Two fixed mast rails of a forklift must be held parallel by a cross member low down, ahead of the stage that slides between them. Sizes are x from the centreline and distance forward of the rails' front faces.

- Each rail offers a flat front face from x 400 to 451. Chassis plates stand at x 454.
- The body's rear wall is 145 mm forward.
- The moving stage has cross members that pass at full width. Their front edge is 87.5 mm forward out to x 318, then slopes at 45° to x 395, 10 mm forward. Keep 4 mm away.
- Lift cylinders of 60 mm diameter stand upright at x ±400, 82.5 mm forward. They must not be touched or guided.
- A load 100 mm off centre pushes a rail sideways with 4 kN, acting 82.5 mm behind its front face.
- 30 a year.

Between the moving cross members at 87.5 mm and the body wall at 145 mm there are only 58 mm. The tie's middle takes 44 of them, from 93.5 to 137.5 mm forward. At the ends it widens along the 45° slope to reach the rails, 5 mm from the moving parts.

I use 38.1 mm S355 plate. A sideways push of 4 kN acts 198 mm behind the middle of the bar and bends it with 0.79 kN m. On 38.1 x 44² / 6 = 12,300 mm³ that is 64 MPa, which leaves a wide margin for a welded part.

Holes of 64 mm let the cylinders pass with 2 mm all round. At least 17 mm of steel stays round each hole.

The outline is flat, so plasma cutting makes it in one step. The ends bear on the full 51 mm of each rail face, which gives the welds their length.

The model, in build123d:

```python
"""Outer tie.

x runs from the centreline, y backward from the tip of the forklift's body, z up from the tie's underside.
The rails' front faces lie at y = 1407.45, so a place further forward has a smaller y.
"""

from build123d import *

def grid(xs, ys):
    return [(x, y) for x in xs for y in ys]


def both(*xs):
    return [s * x for x in xs for s in (1, -1)]


TIE_T = 38.1
RAIL_Y = 1490
RAIL_D = 165.1
RAIL_W = 50.8
RAIL_GAP = 5
RAIL_FRONT = RAIL_Y - RAIL_D / 2
OUTER_X = 451  # backs of the webs
MIDDLE_X, INNER_X, CARRIAGE_X = (OUTER_X - n * (RAIL_W + RAIL_GAP) for n in (1, 2, 3))
TIE_FRONT = 1270
TIE_THROAT = 1314
SIDE_RAM_AT = (400, 1325)
SIDE_BARREL = (60, 48)
SIDE_PLAY = 2  # round each lift cylinder
LOW = (Align.CENTER, Align.CENTER, Align.MIN)
FAR = 4000


def rounded(corners):
    """A closed outline through (x, y) or (x, y, radius)."""
    with BuildSketch() as outline:
        with BuildLine():
            FilletPolyline([c[:2] for c in corners], radius=[c[2] if len(c) > 2 else 0 for c in corners], close=True)
        make_face()
    return outline.sketch


def mirrored(half):
    """The right half of an outline, and its mirror image."""
    return [*half, *[(-c[0], *c[1:]) for c in reversed(half) if c[0]]]


def prism(sketch, low, high, plane=Plane.XY, mode=Mode.ADD):
    """Extrudes a sketch between two levels of a plane."""
    extrude(plane.offset(low) * sketch, amount=high - low, dir=plane.z_dir, mode=mode)


def post(d, low, high, at=((0, 0),), mode=Mode.ADD):
    with Locations(*[(x, y, low) for x, y in at]):
        Cylinder(d / 2, high - low, align=LOW, mode=mode)


def holes(d, at):
    """Holes right through, along z."""
    post(d, -FAR, FAR, at, Mode.SUBTRACT)


def outer_throat():
    """The back of an outer tie, from the rail's flange round the middle stage's ties."""
    x = MIDDLE_X + 5
    return [(x, RAIL_FRONT), (x, RAIL_FRONT - 12), (x - (RAIL_FRONT - 12 - TIE_THROAT), TIE_THROAT, 20)]


def side_rams():
    return grid(both(SIDE_RAM_AT[0]), SIDE_RAM_AT[1:])


def outer_tie(front, t):
    prism(rounded(mirrored([(OUTER_X, front, 25), (OUTER_X, RAIL_FRONT), *outer_throat()])), 0, t)


with BuildPart() as tie:
    outer_tie(TIE_FRONT, TIE_T)
    holes(SIDE_BARREL[0] + 2 * SIDE_PLAY, side_rams())

result = tie.part
```
